The bridge of a gantry mill is an open-backed steel beam lying level, and this piece closes it so that it resists 1.43 kN m of twist about its length. Measured from the beam's centreline, its mid-length and the rail seats at its front, the top and bottom plates have inner faces 129.5 mm above and below and end 106 mm behind the seats; the supports begin 765 mm to each side, and a moving cable arm passes 218 mm behind. Inside this piece four 6 mm ribs, centred 204 and 762 mm to each side, are welded across the beam and part the room into three bays. M6 screws hold a box underneath, 485 and 315 mm left and 184 behind, an earth lead underneath, 225 left and 143 behind, and a cable tray on the rear face, 98.5 below the centreline at 100 left, 240 right and 580 right. Chips and coolant rain on it; twelve a year.

Twist calls for a closed cell, as deep as the room allows. A 6 mm sheet of S235, cut by laser and bent, reaches 210 mm behind the seats and leaves the cable arm 8 mm. It fills the 1,530 mm between the supports, and laps 26 mm inside the top and bottom plates, where a fillet weld along their edges joins it.

A plain U would have a flat top that holds chips. Here the top bends down at 50° to the horizontal, and a second bend leads into the upright rear face. With the square lower corner that makes three bends, of 8 mm inside radius.

Three 30 mm holes in the underside, one to each bay, let out coolant and chips that get in. The six M6 threads have 6 mm of engagement and are tapped after welding, so that heat doesn't spoil them.

The part in FreeCAD (millimetres):

```python
"""Bridge back, from the brief's datum: x runs down, y to the right and z forward."""

import math
import FreeCAD as App
import Part
from FreeCAD import Vector

HEAD_X = 20
Y_RANGE = (-680, 640)  # the cable arm's travel along the beam
BRIDGE_WIDTH, BRIDGE_HEIGHT = 270, 110
SKIM = 0.5  # ground off a welded beam wherever it seats
PLATE_T = 6
BACK_L, BACK_DEPTH, BACK_LAP, BACK_KNEE, BACK_SLOPE, BACK_R = 1530, 100, 30, 2, 50, 8  # the bridge's torsion box
WEEP_D = 30
WEEP_Y = (-640, 0, 480)
CARRIAGE_H = 380
ARM_Y = -185
ARM_DROP = 263
ARM_LUG_L = 110
BOX_EAR_X = -26
BOX_EAR_OUT = 10
BRIDGE_BOX_L, BRIDGE_BOX_Y, BRIDGE_BOX_Z = 150, -400, -158
BRIDGE_EARTH = (-225, -143)
CHAIN_R = 90
CHAIN_END_L = 50
TRAY_T = 1.5
TRAY_LEAD = 40
BRIDGE_TRAY_L = 760
BRIDGE_TRAY_BACK = 165
NX = Vector(-1, 0, 0)
PZ = Vector(0, 0, 1)
BOTH = (-1, 1)


def drill(shape, *patterns):
    """Like holes: their mouths, the way into the metal, and their sizes."""
    return shape.cut([Part.makeCylinder(d / 2, depth, Vector(*p), way) for at, way, d, depth in patterns for p in at])


def outline(corners, y):
    """A face through corners (x, z), or (x, z, radius) where one is round."""
    points = [Vector(c[0], y, c[1]) for c in corners]
    bends = []
    for i, (corner, p) in enumerate(zip(corners, points)):
        if len(corner) < 3:
            bends.append((p,))
            continue
        radius = corner[2]
        a = (points[i - 1] - p).normalize()
        b = (points[(i + 1) % len(points)] - p).normalize()
        half = a.getAngle(b) / 2
        reach = radius / math.tan(half)
        middle = p + (a + b).normalize() * (radius / math.sin(half) - radius)
        bends.append((p + a * reach, middle, p + b * reach))
    edges = []
    for i, bend in enumerate(bends):
        edges.append(Part.LineSegment(bends[i - 1][-1], bend[0]).toShape())
        if len(bend) == 3:
            edges.append(Part.Arc(*bend).toShape())
    return Part.Face(Part.Wire(edges))


def along_y(corners, y0, y1):
    """A section of (x, z) corners, extruded from y0 to y1."""
    return outline(corners, y0).extrude(Vector(0, y1 - y0, 0))


def flank_x(side):
    """The outside of a side plate: the beam's top (-1) or bottom (1) one. The bridge's stand proud, and the lower one is ground where it rests on its supports."""
    return side * (BRIDGE_WIDTH / 2 + SKIM)


Y_CHAIN_FIXED = HEAD_X + ARM_Y + ARM_LUG_L - CHAIN_END_L / 2 + sum(Y_RANGE) / 2
BRIDGE_TRAY_X = ARM_DROP - CARRIAGE_H / 2 + 2 * CHAIN_R + TRAY_T


def tray_bolts(length, back):
    """Along a tray from its chain's fixed end, and up from its underside."""
    return [((length - 2 * TRAY_LEAD) * k / 2, back - 9) for k in range(3)]


def box_ears(length):
    return [s * (length / 2 + BOX_EAR_OUT) for s in BOTH]


BACK_X, BACK_Z = flank_x(1) - PLATE_T, -BRIDGE_HEIGHT - BACK_DEPTH
KNEE_Z, LAP_Z = -BRIDGE_HEIGHT - BACK_KNEE, BACK_LAP - BRIDGE_HEIGHT
RIDGE_X = (KNEE_Z - BACK_Z) * math.tan(math.radians(BACK_SLOPE)) - BACK_X
BACK_BOX = ([(BACK_X, BRIDGE_BOX_Y + y, BRIDGE_BOX_Z + BOX_EAR_X) for y in box_ears(BRIDGE_BOX_L)], NX, 6, PLATE_T)
BACK_EARTH = ([(BACK_X, *BRIDGE_EARTH)], NX, 6, PLATE_T)
BACK_TRAY = ([(BRIDGE_TRAY_X - z, Y_CHAIN_FIXED + y, BACK_Z) for y, z in tray_bolts(BRIDGE_TRAY_L, BRIDGE_TRAY_BACK)], PZ, 6, PLATE_T)
BACK_WEEPS = ([(BACK_X, y, BRIDGE_BOX_Z) for y in WEEP_Y], NX, WEEP_D, PLATE_T)  # let chips and coolant out


def back_line(inset, top):
    """The corners of the back's outside, or of a face so far inside it."""
    x, z, r = BACK_X - inset, BACK_Z + inset, BACK_R + PLATE_T - inset
    mitre = lambda angle: inset * math.tan(math.radians(angle / 2))
    return [(-x, top), (-x, KNEE_Z + mitre(BACK_SLOPE), r), (RIDGE_X + mitre(90 - BACK_SLOPE), z, r), (x, z, r), (x, top)]


def make_bridge_back():
    back = along_y(back_line(0, LAP_Z) + back_line(PLATE_T, LAP_Z)[::-1], -BACK_L / 2, BACK_L / 2)
    return drill(back, BACK_BOX, BACK_EARTH, BACK_TRAY, BACK_WEEPS)


result = make_bridge_back()
Part.show(result)
```
